The reducer that tilts a robot's hand needs a gear on its input shaft, driven by an idler of 58 teeth, module 1.5, on an axis 66 mm away. Beyond its shoulder the shaft is 12 mm thick and 6.5 mm long, with a 4 mm wide key that stands 1.5 mm proud over 5.5 mm, of which its round ends leave 1.9 mm straight, and an M4 thread in its end; the idler's teeth reach from the shoulder to 9 mm above it, the reducer's case lies 1 mm below the shoulder, and a cover's ceiling is 11.5 mm above it, or 13 mm within 7 mm of the axis. The gear bears 4.4 N m both ways at up to 4,800 rpm in grease, and 1,000 are made a year.

With 88 teeth in the pair the gear gets 30 and measures 48 mm over the tips. The teeth are 9 mm wide, level with the idler's, so the gear is a flat disc of 16MnCr5 that is hobbed, case-hardened and ground in the bore and on the teeth's flanks, which run at 11 m/s.

Height is the tight part. A recess in the outer face, 22 mm across and 2 mm deep, leaves a web of 7 mm. That is 0.5 mm longer than the shaft, so an end washer clamps the gear against the shoulder. A washer of 1.5 mm and a low screw head of 2.2 then end 10.7 mm above the shoulder, 2.3 mm below the ceiling.

The keyway is 4 mm wide and 1.8 deep and runs through the web, so it can be broached. The key's ends are round, so its flank bears 4.4 / 0.006 = 730 N on only 1.9 × 1.5 mm, or 260 MPa. A key of C45, which yields at 340 MPa or more, stands that; one of mild steel, at 235 MPa, would not, so the reducer's order names C45 or a stronger steel for the key.

The model, in CadQuery:

```python
"""Bend gear."""

import math
import cadquery as cq


def polar(radius, angle):
    return radius * math.cos(math.radians(angle)), radius * math.sin(math.radians(angle))


module, teeth = 1.5, 30
width = 9
bore, hub = 12, 7  # keyed
tip = module * (teeth / 2 + 1)
KEY = (4, 1.5, 1.8)  # DIN 6885: width, height over the shaft, depth in the hub
BACKLASH = 0.05
size = 0.5  # chamfer


def half_gap(module, teeth, radius, backlash=BACKLASH):
    """Half the angle, in degrees, of the gap between two involute teeth of 20 degrees."""
    pitch, pressure = module * teeth / 2, math.radians(20)
    roll = math.acos(min(pitch * math.cos(pressure) / radius, 1))
    return math.degrees((math.pi * module / 2 + backlash) / (2 * pitch) + math.tan(roll) - roll - math.tan(pressure) + pressure)


# The blank's half section (radius, z)
blank = [
    (bore / 2, size),
    (bore / 2 + size, 0),
    (tip, 0),
    (tip, width),
    (11 + size, width),
    (11, width - size),
    (11, hub),
    (bore / 2 + size, hub),
    (bore / 2, hub - size),
]
wheel = cq.Workplane("XZ").polyline(blank).close().revolve(360, (0, 0), (0, 1))

# The gaps between the teeth; one tooth lies on +X
root, top = tip - 2.25 * module, tip + 0.3
flank = [polar(r, half_gap(module, teeth, r)) for r in (root, (root + top) / 2, top)]
other = [(x, -y) for x, y in flank]
gap = (
    cq.Workplane("XY")
    .moveTo(*flank[0])
    .threePointArc(flank[1], flank[2])
    .lineTo(*other[2])
    .threePointArc(other[1], other[0])
    .close()
    .extrude(width)
    .val()
)
gaps = (
    cq.Workplane("XY")
    .polarArray(0, 180 / teeth, 360, teeth)
    .eachpoint(lambda loc: gap.moved(loc), True)
)
wheel = wheel.cut(gaps)

# Keyway
key_width, _, depth = KEY
keyway = cq.Workplane("XY").box(bore / 2 + depth, key_width, hub, centered=(False, True, False))
wheel = wheel.cut(keyway)

result = wheel
```
